Job: to close the cable space on top of a robot's shoulder link, and to come off for service.

Datum: the link's milled face, z outward, with the shoulder's bend axis as origin.

- Outline of the face: a disc of 82 mm radius that runs into a tail 104 mm wide, ending at x 106 with corners of radius 14.
- Beyond the tail, from x 107, the link's round flange rises above the face: 4.5 mm at once, and 14 mm farther out.
- Eight M4 threads in the face at (37.5, ±65), (−19.4, ±72.4), (−68, ±31.7) and (95, ±42).
- A seal 0.8 mm thick when pressed lies on the face.
- Under the cover a 13 mm cable bundle crosses the link. Its clip at x 50 stands 15.4 mm high.
- The arm swings at 170 degrees a second and gets knocked. It is splashed and wiped with disinfectant, and liquid should run off it.
- Yearly need: 200.

Liquid has to run off and the cable needs height in the middle, so the cover is a dome: 24 mm high, easing from the link's outline into an oval. Inside it leaves 20 mm at the crown, and still clears the 15.4 mm clip at x 50. The tail ends 1 mm short of the link's flange, and some liquid can stay in that gap.

A drawn sheet cover would need a press tool, which 200 a year don't repay. Sand-cast A356 needs only a pattern, and its wall, 4 mm at the crown and about 3.6 mm on the slopes, stands knocks that would dent thin sheet. The rim widens to 6 mm, so that it can be faced flat for the seal.

Eight bosses come down from the dome to that face. They are 13 mm across at the bottom and widen toward the dome, so they leave the sand easily. The screws bear 7 mm above the joint in 8.5 mm counterbores, which keeps most of each head inside the dome's shape. A plain round counterbore would leave a lip on its outer side, only about 1 mm thick and sharp at the top, which could cut a hand that wipes the cover. So each counterbore is milled on outward through the flank, 8.5 mm wide and down to the screw's seat, and its edges are broken before painting. The head keeps its whole seat and liquid can run out, though a trace can stay in the 0.75 mm gap behind the head. The outside is painted.

The part in CadQuery (millimetres):

```python
"""Shoulder cover. z = 0 is the underside of its rim, 0.8 mm above the link's face; x and y are the link's."""

import math
import cadquery as cq

CLEAR = {2: 2.2, 3: 3.4, 4: 4.5, 5: 5.5, 6: 6.6, 16: 18}
WALL, COVER_WALL = 6, 4
COVER_SCREW, COVER_SEAT, COVER_BORE = 4, 7, 8.5
BOSS_R = 6.5
DOME = ((1, 0), (0.992, 0.17), (0.97, 0.35), (0.925, 0.52), (0.86, 0.66), (0.77, 0.77), (0.66, 0.855), (0.53, 0.917), (0.4, 0.956), (0.27, 0.981), (0.14, 0.995), (0.01, 1))


class Cover:
    """The teardrop outline of a link and of its domed cover, about the bend axis."""

    def __init__(self, radius, tail, half, blend, corner, height, screw_angles):
        self.radius = radius
        self.tail = tail
        self.half = half
        self.blend = blend
        self.corner = corner
        self.height = height
        self.screw_angles = screw_angles

    @property
    def screws(self):
        inset = 7
        side = [polar(self.radius - inset, angle) for angle in self.screw_angles] + [(self.tail - 11, self.half - 10)]
        if self.tail > 2 * self.radius:
            side.append((self.tail / 2, self.half - inset))
        return [(x, way * y) for x, y in side for way in (1, -1)]


SHOULDER_COVER = Cover(radius=82, tail=106, half=52, blend=20, corner=14, height=24, screw_angles=(60, 105, 155))


def polar(radius, angle):
    return radius * math.cos(math.radians(angle)), radius * math.sin(math.radians(angle))


def teardrop(cover, inset=0):
    """The outline of a link's deck: a disc that runs out into a tail. This is its +y half, from the disc to the tail."""
    disc, side = cover.radius - inset, cover.half - inset
    end, end_x = 600 - inset - 0.01, cover.tail - 600
    # centres of the blend into the disc and of the tail's corner
    blend_y = cover.half + cover.blend
    blend_x = math.sqrt((cover.radius + cover.blend) ** 2 - blend_y ** 2)
    blend_angle = math.degrees(math.atan2(blend_y, blend_x))
    corner_y = cover.half - cover.corner
    corner_reach = end - (cover.corner - inset)
    corner_run = math.sqrt(corner_reach ** 2 - corner_y ** 2)
    return (
        cq.Workplane("XY")
        .moveTo(-disc, 0)
        .threePointArc(polar(disc, (180 + blend_angle) / 2), polar(disc, blend_angle))
        .tangentArcPoint((blend_x, side), relative=False)
        .lineTo(end_x + corner_run, side)
        .tangentArcPoint((end_x + corner_run * end / corner_reach, corner_y * end / corner_reach), relative=False)
        .tangentArcPoint((end_x + end, 0), relative=False)
        .wire()
        .val()
    )


def dome(cover, wall=0):
    """A cover's crown, which eases from the teardrop into an oval; with wall, the room under it."""
    rim = teardrop(cover, WALL if wall else 0)
    edge = [rim.positionAt(k / 32) for k in range(33)]
    edge += [cq.Vector(p.x, -p.y, 0) for p in edge[-2:0:-1]]
    peak = (cover.tail - cover.radius) / 3
    oval = [cq.Vector(peak - (cover.tail + cover.radius) / 2 * c, 0.9 * cover.radius * s, 0) for c, s in (polar(1, k * 360 / 64) for k in range(64))]
    centre = cq.Vector(peak, 0, 0)
    wires = []
    for size, rise in DOME:
        ease = 1 - size ** 2
        top = cq.Vector(peak, 0, rise * (cover.height - wall))
        points = [(p * (1 - ease) + q * ease - centre) * size + top for p, q in zip(edge, oval)]
        spline = cq.Edge.makeSpline(points, periodic=True, parameters=list(range(65)))
        wires.append(cq.Wire.assembleEdges([spline]))
    return cq.Workplane(obj=cq.Solid.makeLoft(wires))


def cover_room(cover):
    """The room under a cover, less its screw bosses."""
    boss = cq.Solid.makeCone(BOSS_R, BOSS_R + 1.5, cover.height)
    bosses = cq.Workplane("XY").pushPoints(cover.screws).eachpoint(lambda loc: boss.moved(loc))
    return dome(cover, COVER_WALL).cut(bosses)


cover = SHOULDER_COVER

part = dome(cover).cut(cover_room(cover))

for x, y in cover.screws:  # the counterbores run out through the flank, where round ones would leave a sharp lip
    seat = (
        cq.Workplane("XY", origin=(1.1 * x, 1.1 * y, COVER_SEAT))
        .slot2D(0.2 * math.hypot(x, y) + COVER_BORE, COVER_BORE, math.degrees(math.atan2(y, x)))
        .extrude(cover.height - COVER_SEAT)
    )
    part = part.cut(seat)

holes = cq.Workplane("XY").pushPoints(cover.screws).circle(CLEAR[COVER_SCREW] / 2).extrude(COVER_SEAT)

result = part.cut(holes)
```
